A loop of flexing wires rolls in front of a linear motor as its coil moves 12 mm. The motor's steel corners would cut the wires if the loop were ever pushed back. This part shields them.

Datum: centre of the motor's flat front face; x toward the housing's open side, y up.

- Front face: 28 mm high, reaching to x = 17.5
- M2 threads in it at x = 9.5, y = ±4.5
- Wires: silicone insulated, 2.4 mm and thinner; the loop passes from above the motor to below it, within x = 6.8 to 17.0
- The loop's inner side comes as near as 7.3 mm to the face in normal running
- Screw heads must not touch the wires
- Contact is light and occasional, over 30 million double strokes
- Dry air, next to a warm motor
- 200 a year, without a mould

Silicone insulation cuts easily, so the guide needs a smooth, slippery surface. Acetal gives that and mills well, which suits a piece without a mould.

Seen from the side it is a low hump: 28 mm high at the back, to cover the face from corner to corner, and 6 mm thick. A 12 mm flat in front runs tangentially into two arcs of about 8.3 mm radius, so a wire pushed back lies on a curve. At 6 mm it stays 1.3 mm behind the loop in normal running.

It is 11 mm wide, from x = 6 to 17, which covers all the wires.

The two M2 screws sit in slots 4.2 mm wide, milled from the front down to a 2 mm web. Their heads end 2 mm below the front surface. The slots run straight through from side to side, so their edges are straight and easy to round. These edges lie right across the wires, and left sharp they could cut the silicone. So all the front edges are rounded to 0.5 mm.

The outline is milled from the side, then the slots from the front. A corner-rounding cutter takes the slots' edges from the front and the others from both sides.

CAD program (build123d, mm):

```python
"""Lead guide. Keeps the loop of the leads off the motor's corners; its back lies at y = 0.

Here x is the brief's y (up), y points forward from the motor's face, and z = 0 lies at the brief's x = 6.
"""

from build123d import *

CLEAR = {2: 2.4, 2.5: 2.9, 3: 3.4, 4: 4.5}
MOTOR_H = 28
MOUNT_Z = 4.5
GUIDE_T, GUIDE_DEPTH, GUIDE_FLAT, GUIDE_WEB, GUIDE_SLOT, GUIDE_EDGE = 6, 11, 12, 2, 4.2, 0.5
GUIDE_X, GUIDE_SCREW_X = 6, 9.5  # from the motor's middle
Y = Vector(0, 1, 0)
Z = Vector(0, 0, 1)


def facing(point, way):
    """A place whose +z points that way."""
    return Plane(point, z_dir=way).location


def on_end(y, points, way=-Y, about=(0, 0)):
    return [facing((about[0] + x, y, about[1] + z), way) for x, z in points]


def guide_outline():
    with BuildSketch() as outline:
        with BuildLine():
            flat = Line((-GUIDE_FLAT / 2, GUIDE_T), (GUIDE_FLAT / 2, GUIDE_T))
            for end, s in ((flat @ 0, -1), (flat @ 1, 1)):
                TangentArc(end, (s * MOTOR_H / 2, 0), tangent=(s, 0))
            Line((-MOTOR_H / 2, 0), (MOTOR_H / 2, 0))
        make_face()
    return outline.sketch


with BuildPart() as guide:
    extrude(guide_outline(), GUIDE_DEPTH, dir=Z)
    with BuildSketch(Plane.XZ.offset(-GUIDE_WEB)):
        with Locations((-MOUNT_Z, GUIDE_DEPTH / 2), (MOUNT_Z, GUIDE_DEPTH / 2)):
            Rectangle(GUIDE_SLOT, 2 * GUIDE_DEPTH)  # right through, from side to side
    extrude(amount=-GUIDE_T, mode=Mode.SUBTRACT)
    # All the front edges are round, for the wires may lie on them
    fillet([e for e in guide.edges().filter_by(Axis.Y, reverse=True) if e.center().Y > GUIDE_WEB + 0.1], GUIDE_EDGE)
    with Locations(*on_end(0, [(s * MOUNT_Z, GUIDE_SCREW_X - GUIDE_X) for s in (-1, 1)])):
        Hole(CLEAR[2] / 2)

result = guide.part
```
